- Closes the side of a mower ahead of its track mounting, against stones and cuttings.
- Datum: the middle of three M5 screws, 183 mm above ground; the others are 98 mm ahead and behind.
- A metal strip 218 mm long and 18 mm high, centred on the screws, presses it against a flat steel wall.
- The front skirt hangs 137 mm ahead of the datum. The track's hanger begins 114 mm behind it.
- A cage bracket lies on the wall from 111 mm ahead onward, above 165 mm height.
- The knives run 55 mm above ground or higher at most settings. Bumps of 40 mm should pass freely.
- It is brushed by stems and stones, in sun, rain and frost.
- One shape should serve both sides of the machine; 600 a year.

A skirt that meets stems and stones all day has to give way and spring back, so it is a flat sheet of 2 mm EPDM, which also stands sun and frost. A flat piece can be turned over, so one shape fits left and right. A steel-rule die cuts outline and holes in one stroke and is cheap enough for 600 a year.

The lower edge hangs at 50 mm, just below knives set at 55 mm and above the 40 mm bumps. The top edge is level with the clamping strip, so the whole strip grips rubber.

The rear edge stops 5 mm short of the hanger. In front the upper part ends at 109 mm, beside the cage bracket. Below 163 mm the skirt steps forward under the bracket to 134 mm, which leaves a 3 mm gap to the front skirt. The lower front corner is cut off at a slant. The three holes are 5.5 mm.

The model, in CadQuery:

```python
"""Side skirt."""

import cadquery as cq

CLEAR = {3: 3.4, 4: 4.5, 5: 5.5, 6: 6.6, 8: 9, 10: 11}  # clearance holes
SKIRT_T, SKIRT_LOW, STRIP_Z, STRIP_W = 2, 50, 183, 18
SKIRT_SHOULDER = 163
SIDE_STRIP_HALF = 109
SIDE_SKIRT_NOSE = 134
SIDE_SCREWS = [98 * k for k in range(-1, 2)]


def make_skirt(points, screws):
    """Its origin is the middle screw."""
    return (
        cq.Workplane("XY")
        .polyline([(x, z - STRIP_Z) for x, z in points])
        .close()
        .extrude(SKIRT_T)
        .edges("|Z")
        .fillet(1)
        .faces(">Z")
        .workplane(origin=(0, 0, 0))
        .pushPoints([(x, 0) for x in screws])
        .hole(CLEAR[5])
    )


top, nose = STRIP_Z + STRIP_W / 2, -SIDE_SKIRT_NOSE

result = make_skirt(
    [
        (SIDE_STRIP_HALF, SKIRT_LOW),
        (SIDE_STRIP_HALF, top),
        (-SIDE_STRIP_HALF, top),
        (-SIDE_STRIP_HALF, SKIRT_SHOULDER),
        (nose, SKIRT_SHOULDER),
        (nose, SKIRT_LOW + 22),
        (nose + 16, SKIRT_LOW),
    ],
    SIDE_SCREWS,
)
```
